Fixed inner half of the folding joint in a drone's arm. Datum: the arm's axis, with x outward from the inner tube's end.

- Tube: 70 mm outside, 64 mm inside, with power leads through it. An M6 dog-point screw enters a slot at x = -24, on the latch keeper's side.
- Hinge pin: 12 mm, vertical, at x = 31 and 58 mm to one side. The moving half stands 89.2 mm high there, has a 77.2 mm barrel on the arm's axis, butts at x = 140 and swings 147°.
- Latch keeper: 10 mm, parallel to the arm, 70 mm to the other side. Its nose at x = 101 pushes inward with 590 N; 12.5 mm springs and an M14 × 1.25 plug stand behind it.
- Lock plunger: M12 × 1.5, parallel to the pin and 26 mm outward of it. It is always worked from below, though two arms in four are fitted upside down.
- Thrust: 1,130 N upward, 581 mm beyond the pin.
- Rain and farm chemicals. 800 a year.

The pin's moment rules this part: 1,130 N × 0.581 m = 657 N m. The ears stand 90 mm apart, so each takes about 7.3 kN. Bosses 15 mm long hold the bearing pressure near 41 MPa, while the ears themselves are only 6.5 mm thick between 3.5 mm ribs.

Ribs, ears and a trough around the barrel suit an investment casting in A356, painted. Milling them from solid would cut away most of the block.

The sleeve covers 88 mm of tube. Its bore is 70.2 mm, for a 0.1 mm glue film, and two 3 mm ports let the glue in. The tube stops on a shoulder with a 63 mm hole for the leads.

The pin's holes are reamed through both ears in line. A block on the far side holds the keeper in a stepped bore, threaded behind for the plug. Both ears are tapped for the lock, so one casting serves arms fitted either way up.

The model, in build123d:

```python
"""Hinge socket. X counts from the drone's centre, so the datum at the inner tube's end is X = 580; Y points to the hinge pin's side."""

import functools
import math
from build123d import *

TUBE_D = 70
INNER_TUBE = (272, 580)
GLUE_GAP, GLUE_PORT = 0.1, (514, 3)
LOCATOR_END, LOCATOR_SEAT, LOCATOR_SIZE = 24, 41.5, (6, 8, 4)  # a dog-point screw near each end of each arm tube: thread, length, point
CABLE_BORE = 63
PIN_AT, PIN_D = (611, 58), 12
FOLD = 147
SOCKET_X0, SOCKET_X1, KNUCKLE_X0, KNUCKLE_X1 = 492, 720, 604, 737
MOUTH_R, EAR_T, EAR_ROOT, RIB_T, RIB_Y, HINGE_H, BOSS_H = 45, 6.5, 512, 3.5, 21, 58, 60
LEVER_AT = (729, -67)
ROLLER_D = 12
ROLLER_ON_LEVER = (-54, -5)
HOOK_X, HOOK_HALF, KEEPER_Y = (683, 710), 10, -70
KEEPER_D = 10
KEEPER_NOSE = 7
KEEPER_LIFT = 0.8
ADJUSTER = (14, 1.25, 8)
PLUNGER_THREAD = (12, 1.5, 11.5)
LOCK_R = 26
LOCK_ANGLE = 4
LOCK_BOSS = 19
UP, DOWN = (0, 0, 1), (0, 0, -1)
ADD, CUT, KEEP = Mode.ADD, Mode.SUBTRACT, Mode.INTERSECT
PITCH = {3: 0.5, 4: 0.7, 5: 0.8, 6: 1, 8: 1.25, 10: 1.5}


def sin(degrees):
    return math.sin(math.radians(degrees))


def cos(degrees):
    return math.cos(math.radians(degrees))


def tan(degrees):
    return math.tan(math.radians(degrees))


def both(half):
    return -half, half


def outline(corners):
    """A face through corners (u, v), or (u, v, radius) where they are rounded."""
    points, spans = [Vector(*c[:2]) for c in corners], []
    for k, corner in enumerate(corners):
        back, on = ((points[(k + step) % len(points)] - points[k]).normalized() for step in (-1, 1))
        radius, half = corner[2] if len(corner) > 2 else 0, back.get_angle(on) / 2
        reach = radius / tan(half)
        spans.append([points[k] + back * reach, points[k] + (back + on).normalized() * (radius / sin(half) - radius), points[k] + on * reach] if radius else [points[k]])
    edges = []
    for span, following in zip(spans, spans[1:] + spans[:1]):
        if len(span) > 1:
            edges.append(Edge.make_three_point_arc(*span))
        if (following[0] - span[-1]).length > 1e-6:
            edges.append(Edge.make_line(span[-1], following[0]))
    face = Face(Wire(edges))
    return face if face.normal_at().Z > 0 else -face


def oblong(u, v, radius=0):
    return outline([(u[0], v[0], radius), (u[1], v[0], radius), (u[1], v[1], radius), (u[0], v[1], radius)])


ALONG_X, ALONG_Z = Plane.YZ, Plane.XY


def prism(face, span, plane=ALONG_Z, mode=ADD):
    """Extrudes a face, or a list of corners, between two heights over a plane."""
    face = outline(face) if isinstance(face, list) else face
    return extrude(plane.offset(span[0]) * face, span[1] - span[0], dir=plane.z_dir, mode=mode)


def taper(*levels, plane=ALONG_Z, mode=ADD):
    """A ruled loft through (height, face) levels."""
    return loft([plane.offset(h) * (outline(f) if isinstance(f, list) else f) for h, f in levels], ruled=True, mode=mode)


def block(x, y, z, radius=0, mode=ADD):
    return prism(oblong(sorted(x), sorted(y), radius), sorted(z), mode=mode)


def rod(at, along, d, length, mode=ADD):
    return add(Solid.make_cylinder(d / 2, length, Plane(at, z_dir=along)), mode=mode)


def spun(profile, at=(0, 0, 0), along=UP, mode=ADD):
    """Revolves (radius, height) corners about an axis."""
    return add(Plane(at, z_dir=along) * Solid.revolve(Plane.XZ * outline(profile), 360, Axis.Z), mode=mode)


def hole(at, along, d, depth, **more):
    """One drilled hole; depth is that of the full diameter."""
    return dict(at=list(at), along=list(along), d=d, depth=depth, **more)


def tapped(at, along, size, length, pitch=None):
    """A hole that is threaded over length, with room for the tap's lead."""
    lead = pitch or PITCH[size]
    return hole(at, along, round(size - lead, 1), length + 2 * lead, tap=size, tap_depth=length, **({"pitch": pitch} if pitch else {}))


def drill(holes):
    for h in holes:
        r, wide, length = h["d"] / 2, h.get("tap", h.get("ream", h["d"])) / 2, h.get("tap_depth", h["depth"])
        sink = h.get("countersink", 0) / 2
        mouth = [(sink, -0.5), (sink, 0), (wide, sink - wide)] if sink else [(wide, -0.5)]
        step = [(r, length)] * (wide > r) + [(r, h["depth"])] * (h["depth"] > length)
        spun([(0, -0.5), *mouth, (wide, length), *step, (0, h["depth"] + r / tan(59))], h["at"], h["along"], CUT)


def locator_hole(at, along):
    return tapped(at, along, LOCATOR_SIZE[0], LOCATOR_SEAT - TUBE_D / 2 + 2.5)


SEAT_D = TUBE_D + 2 * GLUE_GAP
MOUTH_X = INNER_TUBE[1] + 5
SOCKET_FLAT = MOUTH_R + 3.5
ROLLER_AT = (LEVER_AT[0] + ROLLER_ON_LEVER[0], LEVER_AT[1] + ROLLER_ON_LEVER[1])
KEEPER_X = ROLLER_AT[0] + ROLLER_D / 2
LOCK_AT = (PIN_AT[0] + LOCK_R * cos(LOCK_ANGLE), PIN_AT[1] + LOCK_R * sin(LOCK_ANGLE))
LOCK_SEAT = HINGE_H - 1
INNER_LOCATORS = [(INNER_TUBE[0] + LOCATOR_END, -1), (INNER_TUBE[1] - LOCATOR_END, -1)]
KNUCKLE_R = 17
KNUCKLE_BACK = [(PIN_AT[0] + 30, PIN_AT[1] + KNUCKLE_R), (KNUCKLE_X1, 44)]


def about(centre, degrees, point):
    """A plane point turned counter-clockwise about a centre."""
    u, v = point[0] - centre[0], point[1] - centre[1]
    return centre[0] + u * cos(degrees) - v * sin(degrees), centre[1] + u * sin(degrees) + v * cos(degrees)


def hinge_octagon(half, back, flat=RIB_Y + RIB_T / 2):
    return [(back, -half), (back, half), (-flat, half), (-half, flat), (-half, -flat), (-flat, -half)]


def strip(a, b, width):
    """The corners of a rib from a to b."""
    n = Vector(a[1] - b[1], b[0] - a[0]).normalized() * width / 2
    return [(a[0] + n.X, a[1] + n.Y), (a[0] - n.X, a[1] - n.Y), (b[0] - n.X, b[1] - n.Y), (b[0] + n.X, b[1] + n.Y)]


@functools.cache
def socket_ribs():
    """Hoops, stringers and diagonals, up to the hinge's eight-sided envelope."""
    with BuildPart() as ribs:
        for x in (535, KNUCKLE_X0):
            block((x - RIB_T / 2, x + RIB_T / 2), (-70, 30), both(70))
        block((SOCKET_X1 - 7, SOCKET_X1), (-70, 30), both(70))
        for side in (1, -1):
            block((SOCKET_X0, SOCKET_X1), (side * RIB_Y - RIB_T / 2, side * RIB_Y + RIB_T / 2), both(70))
            block((SOCKET_X0, SOCKET_X1), (-70, -20), (side * RIB_Y - RIB_T / 2, side * RIB_Y + RIB_T / 2))
            prism(strip((KNUCKLE_X0, -52), (SOCKET_X1 - 4, -RIB_Y - 1), RIB_T), sorted((side * RIB_Y, side * 70)))
        taper(*((x, hinge_octagon(h, 26)) for x, h in ((SOCKET_X0, 47), (535, 53), (KNUCKLE_X0 - RIB_T / 2, HINGE_H), (SOCKET_X1, HINGE_H))), plane=ALONG_X, mode=KEEP)
    return ribs.part


def hook_outline():
    """The block that holds the latch's keeper, its springs and their adjuster."""
    (front, back), edge = HOOK_X, KEEPER_Y - HOOK_HALF + 0.5
    return [(front - 6, -44), (front, -58), (front, edge + 2), (front + 2, edge), (back, edge), (back, -44)]


def tube_seat(mouth, floor, stock):
    """The corners of a glue seat along X, from its chamfered mouth to its floor; stock is what the boring head takes."""
    r, way = SEAT_D / 2, math.copysign(1, floor - mouth)
    return [(0, mouth), (r + 0.8, mouth), (r - stock, mouth + way * (0.8 + stock)), (r - stock, floor - way * stock)]


@functools.cache
def hinge_socket_casting(stock=0.4):
    """The inner half: a tube socket, a trough for the knuckle, and two ribbed ears that blend into the stringers."""
    px, py = PIN_AT
    ear = [(MOUTH_X - 4, 0), (MOUTH_X - 4, RIB_Y), (EAR_ROOT, RIB_Y), (EAR_ROOT, RIB_Y + RIB_T / 2 - 0.2), (535, 24, 45), (574, 76, 6), (px + 4, 80, 30), (px + 36, 68), (SOCKET_X1, 30), (SOCKET_X1, 0)]
    fold_face = [about(PIN_AT, FOLD, p) for p in KNUCKLE_BACK]
    web_x = (567, 571)
    web_end = [(x, fold_face[0][1] + (x - fold_face[0][0]) * (fold_face[1][1] - fold_face[0][1]) / (fold_face[1][0] - fold_face[0][0])) for x in web_x]
    with BuildPart() as socket:
        spun([(0, SOCKET_X0), (38.6, SOCKET_X0), (38.6, MOUTH_X), (0, MOUTH_X)], along=(1, 0, 0))
        taper((web_x[0], hinge_octagon(41, 0, 17)), (MOUTH_X - 4, hinge_octagon(SOCKET_FLAT, 0, 20)), (SOCKET_X1, hinge_octagon(SOCKET_FLAT, 0, 20)), plane=ALONG_X)
        add(socket_ribs())
        prism([(web_x[0], 0), *web_end, (web_x[1], 0)], both(MOUTH_R))
        block((MOUTH_X - 4, MOUTH_X), (0, 26), both(MOUTH_R))
        block((web_x[0], MOUTH_X), (RIB_Y - RIB_T / 2, 26), both(MOUTH_R))
        for side in (1, -1):
            level = lambda low, high: sorted((side * low, side * high))
            prism(ear, level(MOUTH_R, MOUTH_R + EAR_T))
            for end in ((535, RIB_Y + 1), (574, 70), (KNUCKLE_X0, RIB_Y), (SOCKET_X1 - 12, -RIB_Y), (SOCKET_X1 - 8, RIB_Y + 3), (px + 42, 61)):
                prism(strip(PIN_AT, end, RIB_T), level(MOUTH_R + 1, HINGE_H - 1))
            spun([(0, MOUTH_R), (15, MOUTH_R), (15, HINGE_H - 1), (12, BOSS_H), (0, BOSS_H)], (px, py, 0), (0, 0, side))
            rod((*LOCK_AT, side * MOUTH_R), (0, 0, side), LOCK_BOSS, LOCK_SEAT - MOUTH_R)
        prism(hook_outline(), both(HOOK_HALF))
        rod((INNER_LOCATORS[1][0], -30, 0), (0, -1, 0), 13, LOCATOR_SEAT - 30)
        prism(oblong((-MOUTH_R, 120), both(MOUTH_R), MOUTH_R - 0.5), (MOUTH_X, SOCKET_X1), ALONG_X, CUT)
        spun([*tube_seat(SOCKET_X0, INNER_TUBE[1], stock), (CABLE_BORE / 2, INNER_TUBE[1] - stock), (CABLE_BORE / 2, MOUTH_X), (0, MOUTH_X)], along=(1, 0, 0), mode=CUT)
    return socket.part


KEEPER_BORE, HOOK_BACK = round(ADJUSTER[0] - ADJUSTER[1], 1), (HOOK_X[1], KEEPER_Y, 0)
KEEPER_CONE = (KEEPER_BORE - KEEPER_D) / 2 / tan(59)
SOCKET_HOLES = [
    hole((*PIN_AT, BOSS_H), DOWN, PIN_D - 0.3, 2 * BOSS_H + 2, ream=PIN_D),
    locator_hole((INNER_LOCATORS[1][0], -LOCATOR_SEAT, 0), (0, 1, 0)),
    *(hole((GLUE_PORT[0], 0, side * 38.6), (0, 0, -side), GLUE_PORT[1], 5) for side in (1, -1)),
    hole(HOOK_BACK, (-1, 0, 0), KEEPER_BORE, HOOK_X[1] - (KEEPER_X - KEEPER_LIFT + KEEPER_NOSE + KEEPER_CONE), tap=ADJUSTER[0], tap_depth=14, pitch=ADJUSTER[1]),
    hole(HOOK_BACK, (-1, 0, 0), KEEPER_D - 0.2, HOOK_X[1] - HOOK_X[0] + 2, ream=KEEPER_D + 0.06),
    *(tapped((*LOCK_AT, side * LOCK_SEAT), (0, 0, -side), PLUNGER_THREAD[0], LOCK_SEAT - MOUTH_R + 3, PLUNGER_THREAD[1]) for side in (1, -1)),
]

with BuildPart() as socket:
    add(hinge_socket_casting(0))
    drill(SOCKET_HOLES)

result = socket.part
```
